- Job: the thumb lever that turns a sprung rod and releases a cap from a heat press's form. It also limits the rod's swing.
- Datum: the rod's axis, with x = 0 on the press's middle plane, y positive to the rear, z up.
- Rod: 6 mm steel, ending at x = -76. The bush flange beside it reaches x = -71.8.
- Below: the drawer's flat top at z = -28, out to x = -83.
- Above: the table's edge overhangs to x = -150, its underside at z = 78.
- Motion: pressing down ahead of the axis turns the rod 25 degrees; it must stop at both ends.
- The spring resists with 0.45 Nm at the start, less later.
- Quantity: 3,000 a year.

One piece can be lever and both stops. I cut it from 2 mm S235, fold it once, weld it to the rod and powder coat it with the rod.

The upright web sits at x = -72 to -74, just outside the bush, so it also keeps the bush in. The rod passes a 6.2 mm hole and stands 2 mm through, which leaves an edge for the weld.

The web has two feet. The rear one stands on the drawer at rest. The front one is then 5 mm up and lands after 25 degrees.

The thumb tab folds outward 16 mm above the axis and reaches about 65 mm from the web, almost to the table's edge. It lies ahead of the axis: at 22 mm the thumb needs 0.45 / 0.022 = 20 N. Its corners are rounded for the hand.

CAD program (OpenSCAD, mm):

```openscad
// Paddle. The thumb tab lies ahead of the axis; the web's rear foot stands on the drawer, its front foot ends the lift.

$fn = 96;

THIN = 2;
SHEET = 3;
PLATE = 5;
FOOT_H = 20;
TUBE = 30;
BASE_TOP = FOOT_H + PLATE + TUBE;
TAPE_T = 1;
DRAWER_TOP = BASE_TOP + PLATE + TAPE_T + SHEET;
PEDESTAL_X = 71;
BAIL_D = 6;
BAIL_Z = 92;
BAIL_LIFT = 25;
PADDLE_H = 16;
eps = 0.01;

face = -PEDESTAL_X - 1;
floor = DRAWER_TOP - BAIL_Z;
rear = -2;
front = -22;
root = face - 2 * THIN;
neck = PADDLE_H - 2 * THIN;

corners = [[-105, rear], [-145, -10], [-106, -38], [root - 6, front]];
radii = [40, 4, 15, 6];

// A point [y, z] turned about x.
function turned(point, angle) =
    let (c = cos(angle), s = sin(angle))
    [point[0] * c - point[1] * s, point[0] * s + point[1] * c];

// Points along an arc, both ends included.
function arc(centre, radius, from, to) =
    let (steps = ceil($fn * abs(to - from) / 360))
    [for (i = [0 : steps])
        let (a = from + (to - from) * i / steps)
        centre + radius * [cos(a), sin(a)]];

// The arc that rounds a corner, convex or concave, between its neighbours.
function rounded(before, corner, after, radius) =
    let (
        along = (corner - before) / norm(corner - before),
        away = after - corner,
        turn = atan2(cross(along, away), along * away),
        side = sign(turn),
        start = corner - along * radius * tan(abs(turn) / 2),
        centre = start + side * radius * [-along[1], along[0]],
        from = atan2(along[1], along[0]) - 90 * side
    )
    arc(centre, radius, from, from + turn);

module web() {
    translate([face - THIN, 0, 0])
        rotate([90, 0, 90])
            difference() {
                linear_extrude(THIN)
                    polygon([
                        [rear, neck],
                        [front, neck],
                        turned([-6, floor], -BAIL_LIFT),
                        [12, floor],
                        [8, 4]
                    ]);
                translate([0, 0, -eps])
                    cylinder(h = THIN + 2 * eps, r = BAIL_D / 2 + 0.1);
            }
}

// quarter bend from the web into the tab, centred on [root, neck]
module bend() {
    translate([0, rear, 0])
        rotate([90, 0, 0])
            linear_extrude(rear - front)
                polygon(concat(
                    arc([root, neck], 2 * THIN, 0, 90),
                    arc([root, neck], THIN, 90, 0)
                ));
}

module tab() {
    outline = concat([[root, rear]], corners, [[root, front]]);
    translate([0, 0, PADDLE_H - THIN])
        linear_extrude(THIN)
            polygon(concat(
                [[root, rear]],
                [for (i = [0 : len(corners) - 1])
                    each rounded(outline[i], outline[i + 1], outline[i + 2], radii[i])],
                [[root, front]]
            ));
}

union() {
    web();
    bend();
    tab();
}
```
